This is the middle of a small servo motor's casing. It holds the stator and joins the front flange to the rear housing.

Datum: the flange's rear face.

1. Stator: steel, 48.09 mm in diameter, 60 mm long, starting 23 mm behind the datum. It must not turn at 2.4 N m with everything 80 K warmer than at assembly.
2. The rear housing's face lies at 126 mm. Both neighbours have spigots 47.95 mm in diameter and 3 mm long.
3. Flange screws: four M3 at (±14.3, ±23.5). Housing screws: four M3 at (±23.5, ±14.3).
4. Four M5 screws with 8.5 mm heads, on a 63 mm circle at 45 degrees, fix the flange to a gearhead. They are put in and tightened from the rear, with this piece in place.
5. The piece is part of the earth path from housing to flange and stator.
6. Room: 70 mm square.

Volume: 50 a year.

The stator's heat and torque both pass through this wall, so I use 6061 with a shrink fit. It is bored from tube and milled on four sides.

The bore is 48 mm, 0.09 mm under the stator. Heated to 150 °C it opens by about 0.15 mm, and the stator drops in against a 47 mm shoulder. Aluminium outgrows steel by 0.044 mm at 80 K, so half the squeeze remains. Cold, the wall's hoop stress averages at most 70,000 × 0.09 / 48 = 131 MPa.

Outside it is 55 mm across flats, with 3.5 mm of wall there. The corners are cut away to 5 mm radii, which gives the M5 heads and a long key a straight path from the rear. The wall is thinnest there, at 2.8 mm.

The M3 threads sit in the thick metal beside the reliefs. The outside is black anodised, and the faces that carry the earth stay bare.

The model, in FreeCAD:

```python
"""Motor frame."""

import FreeCAD as App
import Part
from FreeCAD import Vector

PITCH = {2: 0.4, 2.5: 0.45, 3: 0.5, 4: 0.7, 5: 0.8, 6: 1, 8: 1.25}  # ISO coarse threads
MOTOR_W = 55
FRAME_L = 126
FRAME_FLAT = 35
RELIEF_R = 5
FRAME_EDGE_R = 1
FRAME_BORE, FRAME_SHOULDER, FRAME_SPIGOT_L, TIE_SCREW = 48, 47, 3, (14.3, 23.5)
STACK_Z = 23
REAR = Vector(0, 0, 1)
FRONT = Vector(0, 0, -1)


def tapped(face, at, m, depth):
    """Thread and core hole cylinders, going in from the face that looks along face."""
    tools = []
    for p in at:
        tools.append(Part.makeCylinder(m / 2, depth, p, -face))
        tools.append(Part.makeCylinder((m - PITCH[m]) / 2, depth + 2 * PITCH[m], p, -face))
    return tools


def two(x, y, z):
    return [Vector(-x, y, z), Vector(x, y, z)]


def four(x, y, z):
    return two(x, y, z) + two(x, -y, z)


def mirrored(corners):
    """A whole outline from the corners of its half at +x."""
    return corners + [(-x, y) for x, y in corners[::-1]]


def quartered(corners):
    """A whole outline from the corners of its first quarter."""
    half = mirrored(corners)
    return half + [(x, -y) for x, y in half[::-1]]


def upright(shape, relief):
    """The long edges in the relief corners, or those at the outer corners."""
    edges = []
    for e in shape.Edges:
        if abs(e.Length - FRAME_L) < 0.01:
            c = e.CenterOfMass
            inner = max(abs(c.x), abs(c.y)) < FRAME_FLAT / 2 + 0.01
            if inner == relief:
                edges.append(e)
    return edges


FRAME_OUTLINE = quartered([(MOTOR_W / 2, FRAME_FLAT / 2), (FRAME_FLAT / 2, FRAME_FLAT / 2),
                           (FRAME_FLAT / 2, MOTOR_W / 2)])

# (radius, z) line of the bore, with its proud corners chamfered
bore_r, shoulder_r = FRAME_BORE / 2, FRAME_SHOULDER / 2
edge = 0.3
step = (bore_r - shoulder_r) / 2
FRAME_IN = [
    (0, 0),
    (bore_r + edge, 0),
    (bore_r, edge),
    (bore_r, FRAME_SPIGOT_L + 1),
    (shoulder_r + step, FRAME_SPIGOT_L + 1),
    (shoulder_r, FRAME_SPIGOT_L + 1 + step),
    (shoulder_r, STACK_Z - step),
    (shoulder_r + step, STACK_Z),
    (bore_r, STACK_Z),
    (bore_r, FRAME_L - edge),
    (bore_r + edge, FRAME_L),
    (0, FRAME_L),
]
FRAME_HOLES = {
    "flange screws": tapped(FRONT, four(*TIE_SCREW, 0), 3, 10),
    "housing screws": tapped(REAR, four(*TIE_SCREW[::-1], FRAME_L), 3, 9),
}

points = [Vector(x, y, 0) for x, y in FRAME_OUTLINE]
frame = Part.Face(Part.makePolygon(points + points[:1])).extrude(Vector(0, 0, FRAME_L))
frame = frame.makeFillet(RELIEF_R, upright(frame, True))
frame = frame.makeFillet(FRAME_EDGE_R, upright(frame, False))

points = [Vector(r, 0, z) for r, z in FRAME_IN]
bore = Part.Face(Part.makePolygon(points + points[:1])).revolve(Vector(0, 0, 0), Vector(0, 0, 1), 360)
frame = frame.cut(bore)

for holes in FRAME_HOLES.values():
    for tool in holes:
        frame = frame.cut(tool)

result = frame.removeSplitter()
Part.show(result)
```
